- Middle roof panel of a parafoil drone, over tank and wing.
- Datum: front axle, centre line; x aft, y right.
- Rests on two 25 mm rails at y ±220, and on two 25 mm hinge arms that reach in from them at x 322, to y ±117.5. Side panels start at y ±241.5, canopy ends at x 299, tail fairing starts at x 1730.
- Hinges clamp it with 4.2 mm screws: along y ±220 at x 415, 445, 876, 906, 1166, 1196, 1627 and 1657, and at x 322, y ±135 and ±165.
- Passing through, at (x, y): 42 mm filler (962, −135); 32 mm line rings (1062, ±160); 22 mm switches (352, 120) and (352, 175); 8 mm hang plates, y ±203.5, 49 mm wide where they pass the panel, their middle set at x 1030, 1060 or 1090.
- Wing shackles at (1670, ±175.5); their straps lean forward, 25° to 60° above level.
- A satellite receiver beneath must see the sky.
- Sun, rain. 40 a year.

The panel is flat between straight neighbours, so it needs no forming tool. I rout it from 2.5 mm ASA, which resists sunlight and lets the receiver's signals through. A laser would melt the edges and give off hydrogen cyanide. The hang plates' slots have 1 mm corners, so they take a 2 mm cutter. It measures 480 × 1,424 mm, with seams of 1.5 mm at the sides, 3 mm at the canopy and 4 mm at the tail fairing.

Wing and line loads go to the frame, so their openings have play. The rings get 38 mm holes, the hang plates slots of 12 × 116 mm for their whole range, and the shackles slots of 80 × 50 mm, set 15 mm forward because the straps lean that way.

Heat decides the screw holes. The outermost screws stand about 670 mm from the middle, where ASA moves 0.064 mm per kelvin. I keep the colour pale, but on a hot day the sun can still bring the panel 40 K above the workshop. The outermost screws then need 2.6 mm and the ends 2.7 mm. Holes of 7.8 mm would fall 0.8 mm short, and the panel would bow, so they are 10 mm for 4.2 mm screws, which leaves 2.9 mm all round.

At the rear, the polycarbonate tail fairing grows too. Its front edge lies 210 mm from the middle of its screws and comes 0.6 mm forward, so that seam needs 3.3 mm. One of 1.5 mm would fall 1.8 mm short, and one of 3 mm still 0.3 mm, so the panel ends at x 1726, which leaves 4 mm.

Both switches ride 2.5 mm forward with the panel. A corner of their 27 mm nuts could stand 1.9 mm from the hinge arm and strike it, so the nuts are tightened with a flat toward the arm, which leaves 4 mm.

The model, in OpenSCAD:

```openscad
/*
Roof. The hinges clamp it to the rails and the hinge arms, and load it no further; its wide holes let it grow in the sun.

Drawn with x to the vehicle's left, y aft from the front axle, and z up from the panel's underside.
*/

$fn = 96;

SIDES = [-1, 1];
SCREW_HOLE = 10;  // for 4.2 tapping screws: the panel moves 2.6 at the outermost ones
WALL = 2.5;
SEAM = 1.5;
REAR_SEAM = 4;  // the panel and the tail fairing grow into it in the sun
ROOF_X = 302;
ROOF_Y = 240;
HATCH_X = [310, 1061];
HATCH_L = 701;
NECK_X = 1730;
HINGE_HOLES = 15;
HINGE_Y = ROOF_Y + SEAM / 2;
HINGE_X = [for (x = HATCH_X, inset = [120, HATCH_L - 120]) x + inset];
CANOPY_HINGE_X = ROOF_X - SEAM / 2;
CANOPY_HINGE_Y = 150;
TUBE = [25, 1.2];
HALF = TUBE[0] / 2;
ROOF_RAIL_Y = 220;
PLATE_T = 4;
HANG_X = 1030;
HANG_R = 17;
HANG_T = 8;
RISER_X = 1670;
RISER_ARM = [40, 30];
RISER_Y = ROOF_RAIL_Y - HALF - RISER_ARM[1] - PLATE_T / 2;
RISER_SLOT = [80, 50, 12];
RISER_SLOT_X = RISER_X - 15;
HANG_TRIMS = [0, 30, 60];
CANOPY_SCREWS = [for (s = SIDES, t = SIDES)
    [CANOPY_HINGE_X + HINGE_Y - ROOF_RAIL_Y, s * CANOPY_HINGE_Y + t * HINGE_HOLES]];
HANG_Y = ROOF_RAIL_Y - HALF - HANG_T / 2;
WINCH_Y = 160;
FAIRLEAD_X = 1062;
PANEL_THREAD = 22;
FAIRLEAD_D = 32;
FILLER = [962, -135];
FILLER_D = 42;
STOP_AT = [352, 120];
KEY_AT = [352, 175];

module holes(d, points) {
    for (p = points) translate(p) circle(d = d);
}

// Points, and their mirror images across the second axis.
function both(points) = [for (s = SIDES, p = points) [s * p[0], p[1]]];

// A centred rectangle with rounded corners.
module rounded(size, radius) {
    offset(r = radius) square([size[0] - 2 * radius, size[1] - 2 * radius], center = true);
}

linear_extrude(height = WALL)
difference() {
    translate([0, (ROOF_X + NECK_X - REAR_SEAM) / 2])
        rounded([2 * ROOF_Y, NECK_X - REAR_SEAM - ROOF_X], 2);
    holes(SCREW_HOLE, both([for (x = HINGE_X, s = SIDES) [ROOF_RAIL_Y, x + s * HINGE_HOLES]]));
    holes(SCREW_HOLE, [for (p = CANOPY_SCREWS) [p[1], p[0]]]);
    holes(FILLER_D + 12, [[-FILLER[1], FILLER[0]]]);
    holes(FAIRLEAD_D + 6, both([[WINCH_Y, FAIRLEAD_X]]));
    holes(PANEL_THREAD + 0.5, [for (p = [STOP_AT, KEY_AT]) [-p[1], p[0]]]);
    for (p = both([[RISER_Y, RISER_SLOT_X]]))
        translate(p) rounded([RISER_SLOT[1], RISER_SLOT[0]], RISER_SLOT[2]);
    for (p = both([[HANG_Y, HANG_X + HANG_TRIMS[2] / 2]]))
        translate(p) rounded([HANG_T + 4, HANG_TRIMS[2] + 2 * HANG_R + 22], 1);
}
```
